- Holds one side wall of a drone's flat hub, and ties the hub's two plates together behind it.
- Datum: the middle of the wall's inner face; x points outward, y along the wall, z up.
- The 2 mm wall lies flat on the part at x = 0. Eight M3 screws come through it from outside, at y ±27 and ±50, z ±24.
- The plates lie at z = ±32. Each is held by two M4 screws, at x = -11, y ±30.
- No nut can be reached once the hub is shut.
- Room: a rib ends at x = -24; the wall's bends start near y = ±95.
- Loads are knocks in handling and vibration in flight. Some rain gets in.
- 800 a year.

The part needs one face for the wall and two for the plates, all square to each other. A channel section has just that, so I saw it from 6063-T6 extrusion, 64 high, and only drill and tap it.

Since nuts can't be reached, every screw needs a thread in the part. A wall of 4 mm gives eight turns for the M3 screws and nearly six for the M4. That is enough for screws that hold only a sheet wall and clamp the plates.

The flanges are 20 deep. This leaves 9 mm of metal behind the centre of the M4 holes, and 4 mm free before the rib. The open side faces inward, where a tap's chips fall out.

At 120 long it reaches 10 mm past the outer wall screws and stays well clear of the wall's bends.

The model, in build123d:

```python
"""Wall channel."""

from build123d import *

HUB_GAP = 64
WALL_SCREWS = [(y, z) for y in (-50, -27, 27, 50) for z in (-24, 24)]
CHANNEL_L, CHANNEL_W, CHANNEL_T = 120, 20, 4  # behind each wall
CHANNEL_SCREWS = [(-11, -30), (-11, 30)]


def rods(plane, points, d, length):
    """Cylinders that stand on a plane: the cutters for a pattern of holes."""
    with BuildPart() as cutters:
        with BuildSketch(plane):
            with Locations(*points):
                Circle(d / 2)
        extrude(amount=length)
    return cutters.part


def drill(plane, points, d, length):
    add(rods(plane, points, d, length), mode=Mode.SUBTRACT)


with BuildPart() as channel:
    Box(CHANNEL_W, CHANNEL_L, HUB_GAP, align=(Align.MAX, Align.CENTER, Align.CENTER))
    with Locations((-CHANNEL_T, 0)):
        Box(CHANNEL_W, CHANNEL_L, HUB_GAP - 2 * CHANNEL_T, align=(Align.MAX, Align.CENTER, Align.CENTER), mode=Mode.SUBTRACT)
    drill(Plane.YZ, WALL_SCREWS, 3, -CHANNEL_T)
    drill(Plane.XY.offset(-HUB_GAP / 2), CHANNEL_SCREWS, 4, HUB_GAP)

result = channel.part
```
